The vacuum space of a pressure gauge, holding both its sensors. Datum: front face of its 2.5 mm mounting plate, z forward; the plate has a 19.05 hole on the axis.

- Rear end at z −15: takes a steel header with a weld lip 17.9 by 0.8, flush with the end, and a 16.6 body in front of it.
- The sensors on the header reach z 12.5 and 7.5 mm from the axis. A hot wire runs lengthwise 6.2 mm from the axis and should lie within 3 mm of a wall, to limit convection.
- Front end at z 16.5: a fitting tube, 8.9 outside and 4.6 bore, with a 6.5 spigot 1.3 long, is welded on. A loose nut of 9.1 bore slides back along it and must stop here.

It sees vacuum, 5 bar in service, and must not burst at 10 bar. Gas volume of the gauge under 6 cm³. No plastic or zinc. 10,000 a year.

Welded joints on a clean vacuum wall point to 316L, turned from bar: bored from the rear, then reversed for the front.

A 17 mm bore clears the sensors by 1 mm and puts the wire 2.3 mm from the wall. The floor at z 13.2 leaves 0.7 mm beyond the sensors and keeps the volume down.

The outside is 19 mm, so the wall is 1 mm: 8.5 MPa at 10 bar. The header's seat, 17.94 by 0.8, thins it to 0.53 mm, where the stress is 17 MPa, still low.

A collar 22.5 across and 0.7 thick sets the depth in the plate. The front narrows in a cone to 8.9 mm, flush with the fitting tube for a clean seam, and its flank stops the nut. The spigot's socket is 6.54 by 1.5 deep; the spare 0.2 mm lets the seam close. Its mouth has a 0.25 chamfer to clear the corner on the tube.

The model, in FreeCAD:

```python
"""Chamber."""

import FreeCAD as App
import Part
from FreeCAD import Vector

CHAMBER_D, CHAMBER_END, CONE_END, COLLAR_D, COLLAR_T = 19, 14, 16.5, 22.5, 0.7
CHAMBER_BORE, CHAMBER_REAR, CHAMBER_FLOOR = 17, -15, 13.2
SPIGOT_D = 6.5
WELD_PLAY = 0.04
SPIGOT_ROOM = 1.5  # deeper than the spigot, so that the seam closes and its root is vented
CORNER_CLEAR = 0.25  # a chamfer that clears the tool's radius in the mating corner
GLAND_BORE = 4.6
NECK_D = 8.9
WELD_LIP_D, SEAT_L = 17.9, 0.8  # the weld melts the lip's whole seat


def half_section(*points):
    """A face to revolve about z, from (diameter, z) points."""
    corners = [Vector(d / 2, 0, z) for d, z in points]
    return Part.Face(Part.makePolygon(corners + corners[:1]))


seat, socket = WELD_LIP_D + WELD_PLAY, SPIGOT_D + WELD_PLAY
chamber = half_section(
    (seat, CHAMBER_REAR), (CHAMBER_D, CHAMBER_REAR), (CHAMBER_D, 0), (COLLAR_D, 0), (COLLAR_D, COLLAR_T), (CHAMBER_D, COLLAR_T),
    (CHAMBER_D, CHAMBER_END), (NECK_D, CONE_END), (socket + 2 * CORNER_CLEAR, CONE_END), (socket, CONE_END - CORNER_CLEAR),
    (socket, CONE_END - SPIGOT_ROOM), (GLAND_BORE, CONE_END - SPIGOT_ROOM),
    (GLAND_BORE, CHAMBER_FLOOR), (CHAMBER_BORE, CHAMBER_FLOOR), (CHAMBER_BORE, CHAMBER_REAR + SEAT_L), (seat, CHAMBER_REAR + SEAT_L),
).revolve(Vector(0, 0, 0), Vector(0, 0, 1), 360)

result = chamber
Part.show(result)
```
